The first gear of a micro servo sits on its motor's shaft. Distances run from the motor's front face.

- Shaft: 1 mm, ending at 2.2 mm. The motor's nose stands out 0.6 mm round it. The shaft can be backed from behind during fitting.
- Mating wheel: 18 teeth, module 0.3, 20° pressure angle, profile shifted by -0.5 module. It is 0.6 mm wide, from 1.35 to 1.95 mm, on an axis 3.75 mm away.
- Ratio: 18:7.
- Another wheel passes in front, from 3.1 mm on.
- Assembly: motor and pinion go together through a 3.0 mm hole.
- Duty: up to 27,000 rpm, and 1.5 mN m at stall, both ways, greased.
- Quantity: 1,500 a year.

At stall the teeth carry only 1.5 / 1.05 = 1.4 N, so free-cutting brass will do, turned, reamed and hobbed.

Seven teeth of module 0.3 would be badly undercut at the root. I shift the profile outward by half a module, which matches the wheel and keeps the 3.75 mm centres. Untopped, that makes 3.0 mm over the tips, the size of the hole it has to pass. Topped by 0.1 mm, it goes through.

The bore is 0.985 mm for a press fit on the shaft, and leaves 0.33 mm of brass under the tooth roots. After 1.4 mm it steps down to 0.6 mm. The shaft's end stops on that step, which sets the pinion's place: from 0.8 to 2.7 mm, clear of the nose and of the wheel in front. The small hole lets air out. A chamfer starts the shaft.

The part in build123d (millimetres):

```python
"""Motor pinion. The origin is on its rear face, 0.8 mm in front of the motor's front face; Z points away from the motor."""

import math
from build123d import *

LEAD_IN = 0.1
MODULE = 0.3
STAGES = [(7, 18), (8, 25), (8, 25), (8, 25), (8, 25)]  # teeth of pinion and wheel, from the motor on: 245:1
SHIFT, TIP_RELIEF = 0.5, 0.1  # pinions are shifted out and topped, wheels shifted in
BACKLASH, PRESSURE_ANGLE = 0.03, 20
PIN_PRESS = 0.015
MOTOR_PINION_W = 1.9
MOTOR_PINION_SEAT, MOTOR_PINION_VENT = 1.4, 0.6  # the shaft's end stops on the step between them
MOTOR_SHAFT = 1
UP = (Align.CENTER, Align.CENTER, Align.MIN)


def polar(r, angle):
    return r * math.cos(math.radians(angle)), r * math.sin(math.radians(angle))


def tip_d(teeth, shift):
    return MODULE * (teeth + 2 + 2 * shift) - (TIP_RELIEF if shift > 0 else 0)


def edges_at(part, z):
    return [e for e in part.edges() if abs(e.bounding_box().min.Z - z) < 1e-3 and abs(e.bounding_box().max.Z - z) < 1e-3]


def circle_at(part, z, d):
    return [e for e in edges_at(part, z) if e.geom_type == GeomType.CIRCLE and abs(e.radius - d / 2) < 1e-4]


def gear_outline(teeth, shift):
    """Involute teeth, with one tooth centred on +X."""
    alpha = math.radians(PRESSURE_ANGLE)
    pitch_r = MODULE * teeth / 2
    base_r, tip_r, root_r = pitch_r * math.cos(alpha), tip_d(teeth, shift) / 2, pitch_r - MODULE * (1.25 - shift)
    thickness = MODULE * (math.pi / 2 + 2 * shift * math.tan(alpha)) - (BACKLASH if shift < 0 else 0)

    def half_angle(r):
        roll = math.acos(min(base_r / r, 1))
        return math.degrees(thickness / (2 * pitch_r) + math.tan(alpha) - alpha - math.tan(roll) + roll)

    step, foot = 360 / teeth, half_angle(base_r)
    flank = [base_r + (tip_r - base_r) * k for k in (0, 0.45, 1)]
    with BuildLine() as tooth:
        for side in (-1, 1):
            Line(polar(root_r, side * foot), polar(base_r, side * foot))
            ThreePointArc(*[polar(r, side * half_angle(r)) for r in flank])
        ThreePointArc(*[polar(tip_r, side * half_angle(tip_r)) for side in (-1, 0, 1)])
        ThreePointArc(*[polar(root_r, angle) for angle in (foot, step / 2, step - foot)])
    with BuildSketch() as sketch:
        make_face([edge.rotate(Axis.Z, k * step) for k in range(teeth) for edge in tooth.edges()])
    return sketch.sketch


with BuildPart() as pinion:
    extrude(gear_outline(STAGES[0][0], SHIFT), MOTOR_PINION_W)
    Hole(MOTOR_PINION_VENT / 2)
    Cylinder((MOTOR_SHAFT - PIN_PRESS) / 2, MOTOR_PINION_SEAT, align=UP, mode=Mode.SUBTRACT)
    chamfer(circle_at(pinion, 0, MOTOR_SHAFT - PIN_PRESS), LEAD_IN)

result = pinion.part
```
